The treat bowl of a pet toy needs a cover that the owner can see through and remove by hand, but a pet can't. Treats are thrown up through it along its axis, by a loose-fitting disc 34.1 mm across that must never get out.

Datum: the ledge it sits on, angles about the axis. The recess is 138.6 mm across and 4 mm deep. Four tabs, each 12° wide, reach in to radius 66 at 60, 120, 240 and 300°, with their undersides 2.35 mm up. Pockets in the recess wall, out to radius 70.25, lie at 4 and 184° for the locked lid and at 22 and 202° for the open one. The bowl's lip, 121.4 mm across, rises 14 mm inside. Stay within 45 mm of height.

A paw presses with 100 N, a hand with 250 N. Food contact; 30,000 a year.

To be seen through and leaned on, the cover is moulded in clear copolyester as a 2 mm dome. Its R120 crown runs into an R10 knuckle, because a flat sheet of that thickness would sag under a hand. It stands 34 mm high. The outlet is 33 mm across, too small for the 34.1 mm disc.

The 138 mm brim has four notches that drop over the tabs. A turn of about 20° slides the brim under them, helped by a ramp at each notch, and lugs stop it at both ends. Two springy fingers cut into the brim carry 1 mm nubs that click into the pockets, so a pet's nudge shouldn't turn it. Ten ribs, five on each side of the dome, give the owner's fingers a hold. Chamfers of 0.8 mm under the brim and notches guide it in.

The model, in build123d:

```python
"""Lid."""

import math
from build123d import *

TOP_WALL = 2  # brim and dome
DRAFT = 1
RIB_DRAFT = 0.6
LID_R, BRIM_R, KNUCKLE_R, KNUCKLE_Z, CROWN_R = 64, 69, 10, 11, 120  # the crown is arched to carry a paw
OUTLET_D = 33  # too small for the disc that throws the treats to pass
LID_LEAD_IN = 0.8  # on brim, notches and nubs, and on the recess, tabs and pockets that they meet
TAB_ANGLES = (60, 120, 240, 300)
TAB_HALF = 6
LID_TURN = 20
NOTCH_R, NOTCH_PLAY, RAMP_ANGLE, LUG_ANGLE, LUG_H = 65.6, 2, 3, 2.5, 2  # play, ramp and lug in degrees
LID_ENTRY = LID_TURN - NOTCH_PLAY  # the turn at which the notches lie squarely over the tabs
FINGER_ANGLES, FINGER_ROOT, FINGER_TIP, FINGER_SLIT = (0, 180), -13, 6, 1.3  # detents, in degrees
SLIT_R, FINGER_R, FINGER_H, FINGER_GAP = 64.7, 66, 5.5, 0.3
NUB_ANGLE = 4
NUB_OUT = 1
NUB_W = 1.2
NUB_FLANK = 45
GRIP_ANGLES, GRIP_H = [side + step for side in (90, 270) for step in (-12, -6, 0, 6, 12)], 12
UP = Vector(0, 0, 1)


def tan(degrees):
    return math.tan(math.radians(degrees))


def polar(radius, degrees):
    return Vector(radius * math.cos(math.radians(degrees)), radius * math.sin(math.radians(degrees)))


def level(z):
    return Plane.XY.offset(z)


def sector(inner, outer, start, end):
    """A piece of a ring about z, between two angles."""
    middle = (start + end) / 2
    return Face(Wire([
        Edge.make_line(polar(inner, start), polar(outer, start)),
        Edge.make_three_point_arc(polar(outer, start), polar(outer, middle), polar(outer, end)),
        Edge.make_line(polar(outer, end), polar(inner, end)),
        Edge.make_three_point_arc(polar(inner, end), polar(inner, middle), polar(inner, start))]))


def stack(*plans):
    """A solid with straight flanks through plans, each given as a height and a face."""
    return Solid.make_loft([(level(z) * plan).outer_wire() for z, plan in plans], ruled=True)


def nub(play, spread=0):
    """The plan of a detent's nub on the +x side of the brim; with play, that of its seat, wider by spread each way."""
    crest, root = BRIM_R + NUB_OUT + play, BRIM_R - 0.3
    half = NUB_W / 2 + play / 2 + spread
    flare = half + (crest - root) / tan(NUB_FLANK)
    return Face(Wire.make_polygon([(root, -flare), (crest, -half), (crest, half), (root, flare)]))


def dome_section(wall):
    """Half the section of the lid's dome, filled, a wall inside its outer face."""
    knuckle = Vector(LID_R - KNUCKLE_R, KNUCKLE_Z)
    crown = Vector(0, KNUCKLE_Z - math.sqrt((CROWN_R - KNUCKLE_R) ** 2 - knuckle.X ** 2))
    start = knuckle + polar(KNUCKLE_R - wall, 2 * DRAFT)
    blend = crown + (knuckle - crown).normalized() * (CROWN_R - wall)
    foot, top = Vector(start.X + start.Y * tan(2 * DRAFT), 0), crown + Vector(0, CROWN_R - wall)
    with BuildSketch() as section:
        with BuildLine():
            Polyline(top, (0, 0), foot, start)
            RadiusArc(start, blend, wall - KNUCKLE_R)
            RadiusArc(blend, top, wall - CROWN_R)
        make_face()
    return section.sketch


def brim_block(inner, outer, start, end, height):
    """A drafted piece of a ring that stands on the lid's brim."""
    lean = height * tan(DRAFT)
    turn = math.degrees(lean / outer)
    return stack((TOP_WALL, sector(inner, outer, start, end)), (TOP_WALL + height, sector(inner + lean, outer - lean, start + turn, end - turn)))


def notch(angle):
    """The gap in the brim that passes a tab: flared below, with a ramp above that draws the brim under the tab."""
    lead, past = math.degrees(LID_LEAD_IN / NOTCH_R), BRIM_R + 2
    start, end = (angle - LID_ENTRY + side * (TAB_HALF + NOTCH_PLAY) for side in (-1, 1))
    plan = sector(NOTCH_R, past, start, end)
    return stack((0, sector(NOTCH_R - LID_LEAD_IN, past, start - lead, end + lead)), (LID_LEAD_IN, plan),
                 (TOP_WALL - 0.6, plan), (TOP_WALL, sector(NOTCH_R, past, start, end + RAMP_ANGLE)))


def brim_chamfer():
    """The ring that is taken off under the edge of the brim and its nubs."""
    reach = NUB_OUT + 0.2
    with BuildPart() as ring:
        with BuildSketch(Plane.XZ):
            Polygon((BRIM_R - LID_LEAD_IN, 0), (BRIM_R + reach, 0), (BRIM_R + reach, LID_LEAD_IN + reach), align=None)
        revolve(axis=Axis.Z)
    return ring.part


def finger_reliefs():
    """The gaps that keep the detent fingers off the ledge."""
    plans = [sector(SLIT_R + 0.5, BRIM_R + 2, angle + FINGER_ROOT - LUG_ANGLE, angle + FINGER_TIP + FINGER_SLIT / 2) for angle in FINGER_ANGLES]
    return [Solid.extrude(plan, UP * FINGER_GAP) for plan in plans]


with BuildPart() as lid:
    # Brim, with a notch for each tab and two springy detent fingers
    with BuildSketch():
        Circle(BRIM_R)
        for angle in FINGER_ANGLES:
            add(sector(SLIT_R, FINGER_R, angle + FINGER_ROOT, angle + FINGER_TIP + FINGER_SLIT), mode=Mode.SUBTRACT)
            add(sector(SLIT_R, BRIM_R + 2, angle + FINGER_TIP, angle + FINGER_TIP + FINGER_SLIT), mode=Mode.SUBTRACT)
    extrude(amount=TOP_WALL)
    add([notch(angle) for angle in TAB_ANGLES], mode=Mode.SUBTRACT)
    for angle in FINGER_ANGLES:  # the fingers stand higher than the brim, each on a buttress of the dome
        root = angle + FINGER_ROOT
        add(brim_block(FINGER_R, BRIM_R, root - 2 * LUG_ANGLE, angle + FINGER_TIP, FINGER_H - TOP_WALL))
        add(brim_block(LID_R - 1, FINGER_R + 1, root - LUG_ANGLE, root, FINGER_H - TOP_WALL))
    with BuildSketch():
        add([nub(0).rotate(Axis.Z, angle + NUB_ANGLE) for angle in FINGER_ANGLES])
    extrude(amount=FINGER_H, taper=RIB_DRAFT)
    add(finger_reliefs(), mode=Mode.SUBTRACT)
    add(brim_chamfer(), mode=Mode.SUBTRACT)

    # Lugs that meet the tabs at both ends of the turn
    for angle in TAB_ANGLES:
        for start in (angle + TAB_HALF, angle - LID_TURN - TAB_HALF - LUG_ANGLE):
            add(brim_block(NOTCH_R, BRIM_R - 0.5, start, start + LUG_ANGLE, LUG_H))

    # Finger ribs, and the dome with its round-edged outlet
    with BuildSketch(level(TOP_WALL)):
        with Locations([Location(polar(LID_R - 1, angle), angle) for angle in GRIP_ANGLES]):
            RectangleRounded(4.8, TOP_WALL, 0.9)
    extrude(amount=GRIP_H, taper=DRAFT)
    fillet(lid.edges().group_by(Axis.Z)[-1], 0.6)
    revolve(Plane.XZ * dome_section(TOP_WALL / 2), Axis.Z, mode=Mode.SUBTRACT)
    with BuildSketch(Plane.XZ) as dome:
        add(dome_section(0))
        add(dome_section(TOP_WALL), mode=Mode.SUBTRACT)
        Rectangle(OUTLET_D, CROWN_R, mode=Mode.SUBTRACT)
        fillet(dome.vertices().group_by(Axis.X)[0], 0.8)
    revolve(axis=Axis.Z)

result = lid.part
```
